Closes the front of a 32 mm air cylinder and joins it to a clamp's body. Datum: the body's rear face y, rod line x and z; mm.

- Body: 20 mm bore, 15 deep; M3 threads at x ±12.5, z ±17
- Rod 12, in a bronze bush 14 × 15, with a seal 18.1 × 6
- Tube from y 16: M34 × 1 inside, then 32 bore, 37.5 outside; O-ring 29 × 2
- Piston stops metal to metal at y 30.5; air must still get under it
- G1/8 ports at y 8, top and left, each through an M3 nozzle
- A sensor flag 1 thick enters by 1.9 at x 14.9, z −5.5 to 0.6
- 6 bar, 482 N

The stop position sets the clamp's lock. Make 1,200 a year.

Body, rod and tube must share one axis, so their seats are turned on one piece of 6061-T6 bar. Ports and screw holes follow by milling. Anodising protects it.

The block is 40 × 45 × 16 mm. In front, a 19.96 mm neck enters the body and houses part of the bush. Behind, a spigot 14.5 mm long carries the M34 thread and the O-ring groove. Its end face is the piston's stop at y 30.5. A slot 3 mm wide and 0.8 mm deep leads air under the seated piston.

The air holes lie 11.7 mm from the axis. There, an M3 nozzle thread leaves 1.15 mm to the rod seal's groove and 1.3 mm to the O-ring's.

The M3 heads are sunk 4.2 mm, because the tube's end overlaps their recesses. An 8 mm pocket, 3 mm deep, gives the flag room.

The model, in build123d:

```python
"""Front cap."""

from build123d import *

CHEEKS_W = 11.8
PITCH = {2: 0.4, 2.5: 0.45, 3: 0.5, 4: 0.7, 5: 0.8, 6: 1, 8: 1.25}      # ISO 261, coarse
CLEARANCE = {2: 2.4, 2.5: 2.9, 3: 3.4, 4: 4.5, 6: 6.6}                  # ISO 273, medium
G18_D = 9.728
G18_DRILL = 8.8
BREAK = 0.4
BODY_W = 40
RUN = 0.04
SENSOR_H = 4.5
SENSOR_GAP = 0.7
BOARD_X = 20.6                                                              # x of the circuit board that carries the flag's sensors
FLAG_T = 1
JOG_H = BOARD_X - SENSOR_H - SENSOR_GAP - FLAG_T - CHEEKS_W / 2
VANE_ROOM_D, VANE_ROOM_DEPTH, VANE_ROOM_Z = 8, 3, -2.4                      # in the front cap, for the open clamp's flag
VANE_X = CHEEKS_W / 2 + JOG_H + FLAG_T / 2
BORE = 32
CAP_HIGH = 45
FRONT_L = 16
TUBE_THREAD, TUBE_THREAD_L, THREAD_RELIEF, SPIGOT_L = 34, 7, 2, 14.5
RING_D, RING_Y, RING_W = 29, 10.5, 2.7      # groove for an O-ring 29 x 2
THREAD_NECK = 0.7                           # depth of the reliefs behind fine threads
LAND_R = BORE / 2 - 0.05
SPIGOT = [(TUBE_THREAD / 2 - THREAD_NECK, 0), (TUBE_THREAD / 2 - THREAD_NECK, THREAD_RELIEF), (TUBE_THREAD / 2, THREAD_RELIEF),
          (TUBE_THREAD / 2, TUBE_THREAD_L), (LAND_R, TUBE_THREAD_L + TUBE_THREAD / 2 - LAND_R), (LAND_R, RING_Y), (RING_D / 2, RING_Y),
          (RING_D / 2, RING_Y + RING_W), (LAND_R, RING_Y + RING_W), (LAND_R, SPIGOT_L - BREAK), (LAND_R - BREAK, SPIGOT_L)]
NECK_D = 20
NECK_L = 10
FRONT_SCREWS = [(x, z) for x in (-12.5, 12.5) for z in (-17, 17)]           # M3 x 16, front cap to body
FRONT_BORE_D = 6
FRONT_BORE_DEPTH = 4.2
ROD_BUSH_D, ROD_BUSH_L, ROD_WAY_D = 14, 15, 12.5
SCRAPER_D = 18.1
SCRAPER_GROOVE_W = 6.2
LIP_D = 17
LIP_L = 1.8
SCRAPER_Y = FRONT_L + SPIGOT_L - LIP_L - SCRAPER_GROOVE_W
NECK = [((NECK_D - RUN) / 2 - BREAK, -NECK_L), ((NECK_D - RUN) / 2, BREAK - NECK_L), ((NECK_D - RUN) / 2, 0)]
GLAND = [(0, -NECK_L), (ROD_BUSH_D / 2 + BREAK, -NECK_L), (ROD_BUSH_D / 2, BREAK - NECK_L), (ROD_BUSH_D / 2, ROD_BUSH_L - NECK_L), (ROD_WAY_D / 2, ROD_BUSH_L - NECK_L),
         (ROD_WAY_D / 2, SCRAPER_Y), (SCRAPER_D / 2, SCRAPER_Y), (SCRAPER_D / 2, SCRAPER_Y + SCRAPER_GROOVE_W), (LIP_D / 2, SCRAPER_Y + SCRAPER_GROOVE_W),
         (LIP_D / 2, FRONT_L + SPIGOT_L - BREAK), (LIP_D / 2 + BREAK, FRONT_L + SPIGOT_L), (0, FRONT_L + SPIGOT_L)]
FRONT_PORT_Y = FRONT_L / 2
AIR_D = 3
AIR_R = 11.7
NOZZLE_TAP = 6
BLEED_DEPTH = 0.8                           # lets the air under the seated piston, so that all of it pulls out of lock
PORT_TAP, PORT_FLOOR = 7.4, AIR_R - AIR_D / 2 - 0.5
PORT_DRILL = CAP_HIGH / 2 - PORT_FLOOR


def outline(corners, plane=Plane.XY, radius=0):
    """A sketch through the corners, each rounded by its own radius or else by the common one."""
    with BuildSketch(plane) as sketch:
        Polygon(*[corner[:2] for corner in corners], align=None)
        for a, b, *own in corners:
            if own or radius:
                fillet(sketch.vertices().sort_by_distance((a, b, 0))[0], own[0] if own else radius)
    return sketch.sketch


def face(origin, outward):
    """A face of the piece to drill from."""
    return Plane(origin=origin, z_dir=outward)


def tap_drill(size):
    return round(size - PITCH[size], 2) if size < 8 else 6.8


def tapped(size, thread, drilled, core=None):
    """A tapped hole at the present places: the thread, and the tap drill below it."""
    down = (Align.CENTER, Align.CENTER, Align.MAX)
    Cylinder(size / 2, thread, align=down, mode=Mode.SUBTRACT)
    Cylinder((core or tap_drill(size)) / 2, drilled, align=down, mode=Mode.SUBTRACT)


def bored(diameter, depth, lead_in=0):
    """A plain hole of this depth at the present places, with a chamfer at its mouth if a lead-in is given."""
    down = (Align.CENTER, Align.CENTER, Align.MAX)
    Cylinder(diameter / 2, depth, align=down, mode=Mode.SUBTRACT)
    if lead_in:
        Cone(diameter / 2, diameter / 2 + lead_in, lead_in, align=down, mode=Mode.SUBTRACT)


with BuildPart() as cap:
    Box(BODY_W, FRONT_L, CAP_HIGH, align=(Align.CENTER, Align.MIN, Align.CENTER))
    chamfer(cap.faces().sort_by(Axis.Z)[-1].edges(), BREAK)
    revolve(outline([(0, -NECK_L), *NECK, (0, 0)]), Axis.Y)
    revolve(outline([(0, FRONT_L), *[(r, FRONT_L + y) for r, y in SPIGOT], (0, FRONT_L + SPIGOT_L)]), Axis.Y)
    revolve(outline(GLAND), Axis.Y, mode=Mode.SUBTRACT)
    with Locations((0, FRONT_PORT_Y, CAP_HIGH / 2)):
        tapped(G18_D, PORT_TAP, PORT_DRILL, G18_DRILL)
    with Locations(face((-BODY_W / 2, FRONT_PORT_Y, 0), (-1, 0, 0))):
        tapped(G18_D, PORT_TAP, BODY_W / 2 - PORT_FLOOR, G18_DRILL)
    with Locations(*[face((x, FRONT_L + SPIGOT_L, z), (0, 1, 0)) for x, z in ((0, AIR_R), (-AIR_R, 0))]):
        tapped(3, NOZZLE_TAP, FRONT_L + SPIGOT_L - FRONT_PORT_Y)
    with Locations((0, FRONT_L + SPIGOT_L, 0)):
        Box(AIR_D, BLEED_DEPTH, AIR_R, align=(Align.CENTER, Align.MAX, Align.MIN), mode=Mode.SUBTRACT)
    with Locations(*[face((x, FRONT_L, z), (0, 1, 0)) for x, z in FRONT_SCREWS]):
        bored(FRONT_BORE_D, FRONT_BORE_DEPTH)
        bored(CLEARANCE[3], FRONT_L)
    with Locations(face((VANE_X, 0, VANE_ROOM_Z), (0, -1, 0))):
        bored(VANE_ROOM_D, VANE_ROOM_DEPTH)

result = cap.part
```
